Where a 4.4 mm cable with a TPE jacket leaves a metal network plug, it needs a strain relief that keeps it from kinking at the edge and helps to hold a 90 N pull. Sizes are from the plug's rear face and the cable's axis. The rear wall is 1 mm thick, with an opening 6.6 mm across in the upper half and 6.8 mm wide in the lower. Behind the wall, inside the plug, is a room 2 mm long and 11.5 wide, from 2.9 below the axis to 4.3 above it; two rivet bosses, from 3.3 out on either side, leave only about 1.7 of that length. Outside, a release handle slides underneath, its top 3.8 below the axis, and its arms pass 9.7 mm apart at 13.5 behind the face. The service range is 0 to 70 °C, and 200,000 cable ends are fitted a year.

A sleeve pushed on would slip under a pull, so the boot is TPE moulded directly on the jacket, parted on the cable's axis.

Inside the plug it ends in a flange 11 wide and 1.6 thick, which bears on the rear wall: a pull on the jacket goes into the housing there. The neck fills the wall's opening, round above and square below. The square half runs 0.15 past the plug's rear face, into the band outside. If it stopped 0.1 short of the band, it would leave a slit 0.1 to 0.2 wide and up to 1.1 deep at each lower corner, too thin for steel in the mould.

Outside, it runs 13.5 and tapers from 8.8 to 7.2, so that it gets softer towards the free cable. Five grooves, 1.1 wide, cut it down to a core of about 6.4 to 5.8. They let it bend in a curve, and are wide enough for sound ribs in the mould. A plain band of 3.4 next to the plug stays stiff.

The underside is cut flat 3.25 below the axis, which leaves 0.55 over the sliding handle. The bend itself has to be tested.

The model, in OpenSCAD:

```openscad
// Boot. The plug's rear face is at y = -10 and the cable's axis at z = 4.8; +y points into the plug.

$fn = 96;
eps = 0.01;

REAR = -10;
AXIS = 4.8; // height of the cable, where the mould parts
REAR_WALL = 1;
DRAFT = 1;
CORE_DRAFT = 2;
PLAY = 0.1;
SILL = 1.9;
SLIDER_W = 6.4;
GATE_W = SLIDER_W + 2 * PLAY;
CABLE_D = 4.4;

BOOT_L = 13.5;
BOOT_D = 8.8;
BOOT_END_D = 7.2;
BOOT_BAND = 3.4;

GROOVES = 5;
GROOVE_W = 1.1;
GROOVE_PITCH = 1.8;
CORE_D = 6.6;
CORE_END_D = 5.7;

FLANGE_W = 11;
FLANGE_TOP = 8.9;
FLANGE_T = 1.6;
FLAT_Z = 1.55;
BOOT_Y = REAR + REAR_WALL + FLANGE_T;

// A drafted block that narrows from z0 to z1.
module pad(width, y0, y1, z0, z1, draft = CORE_DRAFT, r = 0) {
    h = abs(z1 - z0);
    inset = h * tan(draft);
    low = z1 < z0 ? inset : 0; // inset of the lower face
    high = inset - low;        // inset of the upper face
    depth = y1 - y0;

    translate([0, (y0 + y1) / 2, min(z0, z1)])
        if (r > 0)
            hull()
                for (sx = [-1, 1], sy = [-1, 1])
                    translate([sx * (width / 2 - r), sy * (depth / 2 - r), 0])
                        cylinder(h = h, r1 = r - low, r2 = r - high);
        else
            linear_extrude(height = h,
                           scale = [(width - 2 * high) / (width - 2 * low),
                                    (depth - 2 * high) / (depth - 2 * low)])
                square([width - 2 * low, depth - 2 * low], center = true);
}

function radius(y, d0, d1) = (d0 + (d1 - d0) * (REAR - y) / BOOT_L) / 2;

lean = 0.06; // the draft of each flank
end = REAR - BOOT_L;
wall = REAR + REAR_WALL;

outline = [
    [0, wall + 0.5],
    [GATE_W / 2, wall + 0.5],
    [GATE_W / 2, REAR],
    [BOOT_D / 2, REAR - lean],
    for (k = [0 : GROOVES - 1])
        let (a = REAR - BOOT_BAND - k * GROOVE_PITCH, b = a - GROOVE_W)
            each [
                [radius(a, BOOT_D, BOOT_END_D), a],
                [radius(a, CORE_D, CORE_END_D), a - lean],
                [radius(b, CORE_D, CORE_END_D), b + lean],
                [radius(b, BOOT_D, BOOT_END_D), b]
            ],
    [BOOT_END_D / 2, end + 0.3],
    [BOOT_END_D / 2 - 0.3, end + lean],
    // the end face leans on past the seat's edge, where it reaches y = end
    [CABLE_D - (BOOT_END_D / 2 - 0.3), end - lean],
    [0, end - lean]
];

module boot() {
    difference() {
        union() {
            translate([0, 0, AXIS])
                rotate([-90, 0, 0])
                    rotate_extrude()
                        polygon(outline);

            // the flange bears on the rear wall; flange and neck lie on the room's floor
            hull()
                for (z = [SILL, FLANGE_TOP])
                    pad(FLANGE_W, wall, BOOT_Y, AXIS, z, r = 0.5);

            // the neck's square half runs into the band, so that no slit is left between them
            pad(GATE_W + 0.1, REAR - 0.15, BOOT_Y - 0.2, AXIS, SILL, DRAFT);
        }

        pad(BOOT_D, REAR - 2 * lean, BOOT_Y, SILL, 0);

        // a flat clears the release handle
        pad(BOOT_D, end, REAR, FLAT_Z, 0);

        // a round seat on the cable's axis
        translate([0, BOOT_Y + eps, AXIS])
            rotate([90, 0, 0])
                cylinder(h = BOOT_Y - end + lean + 2 * eps, d = CABLE_D);
    }
}

boot();
```
